On the front of a battery tug, the charging socket sits in a 3 mm panel just above the main battery plug. This part lies on the panel's face, backs the socket, and takes the scuffs when the plug is pulled.

Positions on the panel: x from the centre line, z from the floor.

- The socket has an M22 barrel, for a 22.3 mm hole, at x 191, z 680.
- Two M6 screws hold the panel's corner, at x 152, z 671 and x 313, z 602.
- The battery plug's body fills x 207 to 237 up to z 598, and its back is 3.3 mm off the panel's face. It has to be pulled 18 mm up before it comes free.
- The panel ends at z 724 and at x 327, but below z 642 at x 323. Its corner is cut off at 22°, from x 327, z 686 up to x 234.
- An emergency stop at the centre reaches x 30.
- Hand forces on the charging lead. Splashes. 120 a year.

A flat plate does the job. It is laser-cut from 3 mm S235, which brings the steel under the socket to 6 mm, so a tug on the charging lead bends the panel less.

Its outline follows the panel's corner and stays about 6 mm inside it, but only 1 mm at the lower right, with the slanted edge parallel to the panel's. The plate runs from x 139 to 322 and from z 595 to 718, and takes in both screws and the socket.

The battery plug's back would pass only 0.3 mm in front of the lower edge, where it can catch, so a notch 34 mm wide and 25 mm deep leaves 2 mm on each side of it. The depth is for pulling: a notch up to z 600 would clear the plug while it is plugged in, but its top rises to z 616 before it comes free. The notch goes up to z 620, which leaves 4 mm above it.

The plate needs no fixings of its own: 6.6 mm holes share the panel's two screws, and the socket's nut clamps both sheets through the 22.3 mm hole. The outer corners have a 4 mm radius and the notch's inner ones 1.5 mm. The two at the notch's mouth are drawn sharp, so they are filed round before powder coat covers the edges.

The part in CadQuery (millimetres):

```python
"""Corner plate, drawn flat: x from the panel's centre line, y up from the floor (the brief's z), z out from the panel's face."""

import cadquery as cq

PANEL = 3
RIB_X = 152                                 # the panel's upper screw lies on this line
RIB_SCREW_Z = (160, 460, 671)
CORNER_SCREW_X, CORNER_SCREW_Z = 313, (100, 602)
SWITCH_HOLE = 22.3
GLAND_AT = (191, 680)
PLUG_X = 222
CLEAR = {3: 3.4, 4: 4.5, 5: 5.5, 6: 6.6, 8: 9, 10: 11, 12: 13.5}


def window(x0, x1, y0, y1, r):
    return (
        cq.Workplane("XY")
        .center((x0 + x1) / 2, (y0 + y1) / 2)
        .rect(x1 - x0, y1 - y0)
        .extrude(PANEL)
        .edges("|Z")
        .fillet(r)
    )


CORNER_SCREWS = [(RIB_X, RIB_SCREW_Z[2]), (CORNER_SCREW_X, CORNER_SCREW_Z[1])]

plate = (
    cq.Workplane("XY")
    .polyline([(139, 595), (322, 595), (322, 681), (231, 718), (139, 718)])
    .close()
    .extrude(PANEL)
    .edges("|Z")
    .fillet(4)
    .cut(window(PLUG_X - 17, PLUG_X + 17, 590, 620, 1.5))    # the plug's top rises to 616 before it comes free
    .faces(">Z")
    .workplane(origin=(0, 0, PANEL))
    .pushPoints(CORNER_SCREWS)
    .hole(CLEAR[6])
    .pushPoints([GLAND_AT])
    .hole(SWITCH_HOLE)
)

result = plate
```
